Buyers of a robot base fix their own equipment to its lid with M5 slot nuts made for 6 mm slots. We need the piece that takes those nuts, two per robot, 240 a year.

- The nuts must slide along the whole length without being stopped by anything.
- It lies lengthwise on a flat 3 mm lid. The lid has M5 threads in two pairs: 20 mm apart across the piece, 351 mm apart along it.
- The lid's own screws have 9 mm heads, 127 mm ahead of the front pair and 146 mm behind the rear pair, 21 mm to one side of the centre line. They must stay reachable.
- Load: 245 N at rest, three times that in jolts.
- Outdoors, with rain and mud.

Standard 20 × 40 mm slotted profile already has the right slot, 6.2 mm wide between its lips, so nothing needs a die of our own. Laid flat, it offers two slots on top, 20 mm apart, in line with the lid's threads. It is 6063-T6 aluminium, sawn to 563 mm, which stops short of the lid's screw heads at both ends, and anodised against the weather.

The four fixing screws have to sit in the slots where the nuts run. The slot's floor is 6.1 mm below the top, so each hole is counterbored 10 mm wide and 8.9 mm deep. A button head 2.75 mm high then ends just under the floor, and a slot nut slides over it. With a shallower counterbore each screw would block its slot. The holes themselves are 5.5 mm.

The counterbores have a price: each cuts the slot's lips back from 6.2 to 10 mm apart, and the slot is only 11 mm wide inside. A nut slides past, but one tightened there has at most 0.5 mm of lip on each side and can pull out with its load. The buyer's manual must therefore keep the middle of every tightened nut at least 15 mm from the middle of a fixing screw.

CAD program (FreeCAD, mm):

```python
"""Rail. Its front is at -x: x = 0 lies 211 mm behind the front pair of screws, and z = 0 at half its height."""

import FreeCAD as App
import Part
from FreeCAD import Vector

CLEARANCE = {3: 3.4, 4: 4.5, 5: 5.5, 6: 6.6, 8: 9, 10: 11}  # ISO 273, medium
EDGE_BREAK = 0.4
RAIL_ENDS = (-305, 258)
RAIL_SCREWS_X = (-211, 140)
RAIL_CELL, RAIL_SLOT, RAIL_LIP, RAIL_CORE, RAIL_BORE = 20, 6.2, 1.8, 7.8, 4.2  # 20 x 40 profile, slot 6
RAIL_SCREWS = [(x, y) for x in RAIL_SCREWS_X for y in (-RAIL_CELL / 2, RAIL_CELL / 2)]


def symmetric_prism(half):
    """Mirrors half an outline, given as (y, z), and extrudes it over the rail's length."""
    outline = [(-y, z) for y, z in half] + half[::-1]
    points = [Vector(RAIL_ENDS[0], y, z) for y, z in outline]
    face = Part.Face(Part.makePolygon(points + points[:1]))
    return face.extrude(Vector(RAIL_ENDS[1] - RAIL_ENDS[0], 0, 0))


def rail_profile():
    cell, core = RAIL_CELL / 2, RAIL_CORE / 2
    length = RAIL_ENDS[1] - RAIL_ENDS[0]
    half_slot = [(RAIL_SLOT / 2 + 2 * EDGE_BREAK, cell + EDGE_BREAK), (RAIL_SLOT / 2, cell - EDGE_BREAK), (RAIL_SLOT / 2, cell - RAIL_LIP), (5.5, cell - RAIL_LIP), (5.5, 6.6), (2.8, core)]
    half_void = [(2.7, cell - RAIL_LIP), (2.7, 6.2), (cell - core, 2.8), (cell - core, -2.8), (2.7, -6.2), (2.7, RAIL_LIP - cell)]

    bar = Part.makeBox(length, 2 * RAIL_CELL, RAIL_CELL, Vector(RAIL_ENDS[0], -RAIL_CELL, -cell))
    bar = bar.makeFillet(1.5, [e for e in bar.Edges if abs(e.Length - length) < 1e-6])

    cuts = [symmetric_prism(half_void)]
    slot = symmetric_prism(half_slot)
    for side in (-1, 1):
        cuts.append(Part.makeCylinder(RAIL_BORE / 2, length, Vector(RAIL_ENDS[0], side * cell, 0), Vector(1, 0, 0)))
        for turn in (0, 180, -90 * side):
            turned = slot.rotated(Vector(0, 0, 0), Vector(1, 0, 0), turn)
            cuts.append(turned.translated(Vector(0, side * cell, 0)))
    return bar.cut(cuts)


RAIL_COUNTERBORE = (10, 8.9)  # sinks the button heads under the slots' floor, so that T-nuts slide past

holes = []
for x, y in RAIL_SCREWS:
    holes.append(Part.makeCylinder(CLEARANCE[5] / 2, RAIL_CELL, Vector(x, y, -RAIL_CELL / 2)))
    holes.append(Part.makeCylinder(RAIL_COUNTERBORE[0] / 2, RAIL_COUNTERBORE[1], Vector(x, y, RAIL_CELL / 2 - RAIL_COUNTERBORE[1])))

rail = rail_profile().cut(holes).removeSplitter()

result = rail
Part.show(result)
```
